In the greased gear case of a robot's wheel drive, a compound gear turns on a fixed 2 mm steel pin between two thrust faces 8.9 mm apart, 4.6 mm across on the inner side and 4.4 mm on the outer. Measured from the inner face, a nylon pinion (12 teeth, module 0.6, shift +0.3) drives it from 18 mm away at heights 4.8 to 8.7 mm, and it drives a nylon wheel (46 teeth, module 0.8, shift −0.3) 23.2 mm away on the opposite side at 0.4 to 5.0 mm, with 0.3 mm of play toward the outer side; a locked wheel puts 0.12 N m through it. The driving pinion carries a wheel 22.7 mm across at 1.2 to 4.8 mm, which must be cleared, and 200,000 gears are needed a year.

The centre distances settle the teeth: 2 × 18 / 0.6 − 12 = 48 on the wheel and 2 × 23.2 / 0.8 − 46 = 12 on the pinion. Twelve teeth would be undercut at 20°, so the pinion is shifted by +0.3, and the wheel by −0.3 to suit its own mate.

At 0.12 N m the pinion's teeth carry about 25 N. Over the 4.6 mm mesh that is 25 / (4.6 × 0.8 × 0.245) = 28 MPa, which acetal bears, and acetal runs well against nylon. Both sets of teeth come out of one injection mould, true to each other.

Midway in its end play, the wheel sits at 5.8 to 8.5 mm, clear of the driven wheel by 0.8 mm and of the one on the driving pinion by 1 mm. This gear can shift 0.2 mm inward and the driven wheel 0.3 mm outward, which leaves 0.3 mm between them at the ends of their play. A wheel that began at 5.4 mm would overlap the driven one by 0.1 mm there, and rub. The 2.7 mm of face width carries 0.12 / 0.0144 = 8.3 N, which is 8.3 / (2.7 × 0.6 × 0.245) = 21 MPa in the driving pinion's teeth. The wheel's web is thinned to 1.6 mm for even cooling. The gear is 8.5 mm long, which leaves 0.4 mm of end play. The pin gate sits on the pinion's end, outside the 4.6 mm thrust face.

The part in FreeCAD (millimetres):

```python
"""Second gear. The inner thrust face lies at z = 2.7, and the outer side is up."""

import math
import FreeCAD as App
import Part
from FreeCAD import Vector

DRAFT = 0.6
PIN_D = 2  # ISO 2338
GEAR_START, GEAR_END = 2.9, 11.4
SHIFT, BACKLASH = 0.3, 0.14  # in modules
WHEEL_STAGES = [(0.5, 12, 44), (0.6, 12, 48), (0.8, 12, 46)]  # module, pinion, wheel: 56 to 1
WHEEL_PLANE = 7.9  # between the two planes of gears
SIDES = (-1, 1)


def disc(d, start, end):
    return Part.makeCylinder(d / 2, end - start, Vector(0, 0, start))


def polar(r, angle, z):
    return Vector(r * math.cos(math.radians(angle)), r * math.sin(math.radians(angle)), z)


def teeth(module, count, start, end, shift=0):
    """Involute spur gear, 20 degrees, with a tooth on +x."""
    pitch_r, pressure = module * count / 2, math.radians(20)
    base, tip, root = pitch_r * math.cos(pressure), pitch_r + module * (1 + shift), pitch_r - module * (1.25 - shift)

    def involute(r):
        return math.sqrt(max(r / base, 1) ** 2 - 1) - math.acos(min(base / r, 1))

    def half(r):
        return math.degrees((math.pi / 2 + 2 * shift * math.tan(pressure) - BACKLASH / 2) / count + involute(pitch_r) - involute(r))

    step, edges = 360 / count, []
    flank = [base, base + 0.4 * (tip - base), tip]
    for k in range(count):
        middle = k * step
        rising, falling = [[polar(r, middle + way * half(r), start) for r in flank] for way in SIDES]
        foot = polar(root, middle - half(base), start)
        heel = polar(root, middle + half(base), start)
        onward = polar(root, middle + step - half(base), start)
        edges += [
            Part.LineSegment(foot, rising[0]).toShape(),
            Part.Arc(*rising).toShape(),
            Part.LineSegment(rising[-1], falling[-1]).toShape(),
            Part.Arc(*falling[::-1]).toShape(),
            Part.LineSegment(falling[0], heel).toShape(),
            Part.LineSegment(heel, onward).toShape(),
        ]
    return Part.Face(Part.Wire(edges)).extrude(Vector(0, 0, end - start))


def gear_wheel(module, count, low, high, hub_d, shift=-SHIFT):
    """A toothed rim on a thin web."""
    wheel = teeth(module, count, low, high, shift)
    dish_d, web = module * (count - 8), (high - low - 1.6) / 2
    for start, end in ((low, low + web), (high - web, high)):
        wheel = wheel.cut(disc(dish_d, start, end).cut(disc(hub_d, start, end)))
    return wheel


def pin_bore():
    r, length = (PIN_D + 0.06) / 2, GEAR_END + 1 - GEAR_START
    return Part.makeCone(r, r + length * math.tan(math.radians(DRAFT)), length, Vector(0, 0, GEAR_START))


def make_second_gear():
    low = WHEEL_PLANE + 0.6  # clears the driven wheel at the ends of both gears' play
    module, _, count = WHEEL_STAGES[1]
    gear = gear_wheel(module, count, low, GEAR_END - 0.2, 12)
    gear = gear.fuse(disc(5, GEAR_END - 0.2, GEAR_END))
    module, count, _ = WHEEL_STAGES[2]
    gear = gear.fuse(teeth(module, count, GEAR_START, low, SHIFT)).removeSplitter()
    return gear.cut(pin_bore())


result = make_second_gear()
Part.show(result)
```
